In the base drive of a palletizing robot, a servo motor with 32 N m rated and 90 N m peak turns a pinion of 26 teeth, module 2.5 and 20° pressure angle, and this gear takes its drive to the centre sleeve of a hollow reducer 190 mm away. The sleeve has a 120 mm journal standing on a flat face of 166 mm diameter with six M8 threads on 146 mm, and a ball bearing of 120 x 150 x 16 mm follows on the same journal, starting 28 mm above that face; its outer ring stands still. The gear runs in grease at up to about 650 rpm in both directions.

The distance fixes the teeth: 2 x 190 / 2.5 = 152, less the pinion's 26, leaves 126. At peak the pinion pushes with 90 / 0.0325 m = 2.8 kN. On a 22 mm face with a form factor of 0.45 that bends the wheel's teeth at about 112 MPa, easy for heat-treated 42CrMo4.

I turn the blank, grind the bore and hob the teeth, thinned by 0.12 mm so that they run free in both directions. The bore slides on the 120 mm journal and centres the wheel, and six M8 screws clamp it to the sleeve's face. Their heads sink 1 mm below the wheel's top, because the bearing's outer ring reaches over them.

A collar 3 mm thick and 6 mm high stands round the bore. It touches only the bearing's inner ring and keeps the wheel clear of the still one.

CAD program (CadQuery, mm):

```python
"""Waist wheel."""

import math
import cadquery as cq

SLIP = 0.04
SEAT = 0.015
CLEAR = {3: 3.4, 4: 4.5, 5: 5.5, 6: 6.6, 8: 9, 10: 11, 12: 13.5, 16: 17.5}
SINK = {5: 10, 6: 11, 8: 15, 10: 18, 12: 20, 16: 26}
BACKLASH = 0.12

# the wheel of the spur stage before a hollow reducer
module = 2.5
teeth = 126
width = 22
journal = 120
circle = 146
screw = 8


def gear_wire(module, teeth):
    """Involute teeth at 20 degrees, one of them on +X, with backlash."""
    pitch = module * teeth / 2
    base, root, tip = pitch * math.cos(math.radians(20)), pitch - 1.25 * module, pitch + module
    form, step = max(pitch - module, base + 0.1), 360 / teeth

    def involute(r):
        return math.tan(math.acos(min(base / r, 1))) - math.acos(min(base / r, 1))

    def half(r):
        return math.degrees((math.pi * module / 2 - BACKLASH) / (2 * pitch) + involute(pitch) - involute(r))

    def point(r, angle):
        return cq.Vector(r * math.cos(math.radians(angle)), r * math.sin(math.radians(angle)), 0)

    foot = half(root) + math.degrees(0.15 * module / root)
    edges = []
    for k in range(teeth):
        rise = [point(r, k * step - half(r)) for r in (form, pitch, tip)]
        fall = [point(r, k * step + half(r)) for r in (tip, pitch, form)]
        end = point(root, k * step + foot)
        edges += [
            cq.Edge.makeLine(point(root, k * step - foot), rise[0]),
            cq.Edge.makeThreePointArc(*rise),
            cq.Edge.makeLine(rise[2], fall[0]),
            cq.Edge.makeThreePointArc(*fall),
            cq.Edge.makeLine(fall[2], end),
            cq.Edge.makeLine(end, point(root, (k + 1) * step - foot)),
        ]
    return cq.Wire.assembleEdges(edges)


bore = (journal + SEAT + SLIP) / 2
collar = cq.Workplane("XY").circle(bore + 3).extrude(width + 6)

part = (
    cq.Workplane("XY")
    .add(gear_wire(module, teeth))
    .toPending()
    .extrude(width)
    .union(collar)
    .cut(cq.Workplane("XY").circle(bore).extrude(width + 6))
)

# chamfers at both ends of the bore and round the collar
part = part.faces(">Z").edges().chamfer(0.5)
part = part.edges(cq.selectors.NearestToPointSelector((0, 0, 0))).chamfer(0.5)

# counterbored screw holes through the flange
result = (
    part.copyWorkplane(cq.Workplane("XY", origin=(0, 0, width)))
    .polarArray(circle / 2, 0, 360, 6)
    .cboreHole(CLEAR[screw], SINK[screw], screw + 1)
)
```
